Design the cover that closes the side of a robot's base over one wheel. Heights are from the ground, x from the axle toward the robot's end, depth inward from the cover's outer face.

The wheel is 200 across, its axle at height 100, and its outermost nuts at depth 11. Its lowest rollers must be visible and cleanable with the cover on.

The cover rests on a top plate at height 249.5, with M4 threads at depth 84, x -83 and +89. It should close the ledge to past depth 62, where a wall stands on it. The screw at x +89 also holds down a bracket of that wall, its foot 4 thick. The floor plate's underside is at 47.5. A shoulder screw, 6 across, comes up into it at depth 17, x -110. A lug behind the cover has an M4 thread at x +117, height 52. The seams to the neighbouring covers are at x -124 and +133, 1 wide.

The cover comes off for wheel changes, once that wall has been unscrewed and slid out sideways. 200 a year, painted surroundings, workshop knocks.

Hanging the cover from the top plate fixes its height, so only the top needs an accurate seat. One blank of 1.5 mm DC01 is laser-cut and folded twice: a top flange 100 deep, a face, and a bottom tab 28 deep. It is 256 long, half a millimetre short of each seam's middle.

The tab passes 2 under the floor plate, which leaves room for coating and for errors in the bends. Its hole is 7 for the 6 shoulder, so that screw guides the tab without pulling the face out of line.

An opening, 176 wide at the foot and 120 at height 82, shows the lower rollers. It cuts the tab in two. The piece toward the robot's end is held by a screw through the face into the lug.

That screw's hole is 5.5 across, with its edge little more than 2 from the bend. Cut in the flat it would be pulled oval, so it is drilled after folding.

The part in build123d (millimetres):

```python
"""Wheel panel. The origin is on the ground under the robot's middle: the axle is at x = 283, the cover's outer face at y = -260, and depth runs toward +y."""

from types import SimpleNamespace as Sizes
from build123d import *

skin = 1.5  # covers and doors
clearance = {2.5: 2.9, 3: 3.4, 4: 4.5, 5: 5.5, 6: 6.6, 8: 9}  # ISO 273, medium
width = 520
skirt_z = 44
ledge_z = 251
seam = 1  # between the base's panels
middle_x, end_x = 159, 416  # where those seams lie
arch_top, arch_foot, arch_z = 120, 176, 82  # wheel openings
shelf_y, tab_w = 160, 28  # the panels' top flanges reach in to shelf_y; bottom tabs
tab_hole = 7
face_hole = 5.5
panel_lug = Sizes(x=400, z=52, w=16, h=14, t=5)  # takes the screw in a wheel panel's face
neck_screws_x = (-200, 0, 372)
side_strip = Sizes(z=58, h=16, out=20, l=354)
strip_lead = 130
lead_d = 5
wheel_x = 283
DOWN = (Align.CENTER, Align.CENTER, Align.MAX)
X, Y, Z = Vector(1, 0, 0), Vector(0, 1, 0), Vector(0, 0, 1)


def frame(origin, z, x=None):
    return Plane(origin, x_dir=x, z_dir=z).location


def grid_of(dx, dy, z=0):
    """The corners of a rectangle, or the ends of a line if one side is 0."""
    return [Pos(x, y, z) for x in sorted({-dx / 2, dx / 2}) for y in sorted({-dy / 2, dy / 2})]


def holes(places, d, depth):
    """Holes that run from each place against its z."""
    with Locations(*places):
        Cylinder(d / 2, depth, align=DOWN, mode=Mode.SUBTRACT)


def bent_section(plane, points, t, r):
    """Section of bent sheet. The points lie on one face, the metal to their left; r is the bends' inside radius."""
    points = [Vector(p) for p in points]
    lefts = [Z.cross(b - a).normalized() for a, b in zip(points, points[1:])]
    mitres = [lefts[0], *((a + b) / (1 + a.dot(b)) for a, b in zip(lefts, lefts[1:])), lefts[-1]]
    others = [p + m * t for p, m in zip(points, mitres)]
    with BuildSketch(plane) as strip:
        Polygon(*[(p.X, p.Y) for p in points + others[::-1]], align=None)
        for k in range(1, len(points) - 1):
            turns_left = lefts[k - 1].cross(lefts[k]).Z > 0
            for spot, radius in ((points[k], r + t * turns_left), (others[k], r + t * (not turns_left))):
                fillet(strip.vertices().sort_by_distance(spot)[0], radius)
    return strip.sketch


flange_screw_y, tab_screw_y = shelf_y + 16, width / 2 - tab_w + 11
panel_screws = {"middle": ((-110, 0, 110), (-145, 0, 145)), "wheel": ((-neck_screws_x[0], neck_screws_x[2]), (173,))}  # x of those above and below
face_screws = [frame((end * panel_lug.x, side * width / 2, panel_lug.z), Y * side, -X * side) for side in (-1, 1) for end in (1, -1)]
strip_at, strip_screws = frame((0, -width / 2, side_strip.z), -Y, X), [Pos(x, 0, 0) for x in (-115, 0, 115)]
x0 = middle_x + seam / 2
x1 = end_x - seam / 2
screws = panel_screws["wheel"]
arch = True
reach = shelf_y

y = -width / 2
with BuildPart() as panel:
    extrude(bent_section(Plane.YZ.offset(x0), [(-reach, ledge_z), (y, ledge_z), (y, skirt_z), (y + tab_w, skirt_z)], skin, skin), amount=x1 - x0, dir=X)
    if arch:
        with BuildSketch(Plane.XZ):
            half = [(arch_foot / 2, skirt_z), (arch_foot / 2, skirt_z + 5), (arch_top / 2, arch_z)]
            Polygon(*[(wheel_x + x, z) for x, z in half], *[(wheel_x - x, z) for x, z in half[::-1]], align=None)
        extrude(amount=width / 2, mode=Mode.SUBTRACT)
        holes(face_screws[:1], face_hole, skin)
    else:
        holes([strip_at * p for p in strip_screws], clearance[4], skin)
        holes([strip_at * p for p in grid_of(2 * strip_lead, 0)], lead_d, skin)
    if screws:
        holes([Pos(x, -flange_screw_y, ledge_z) for x in screws[0]], clearance[4], skin)
        holes([Pos(x, -tab_screw_y, skirt_z + skin) for x in screws[1]], tab_hole, skin)

result = panel.part
```
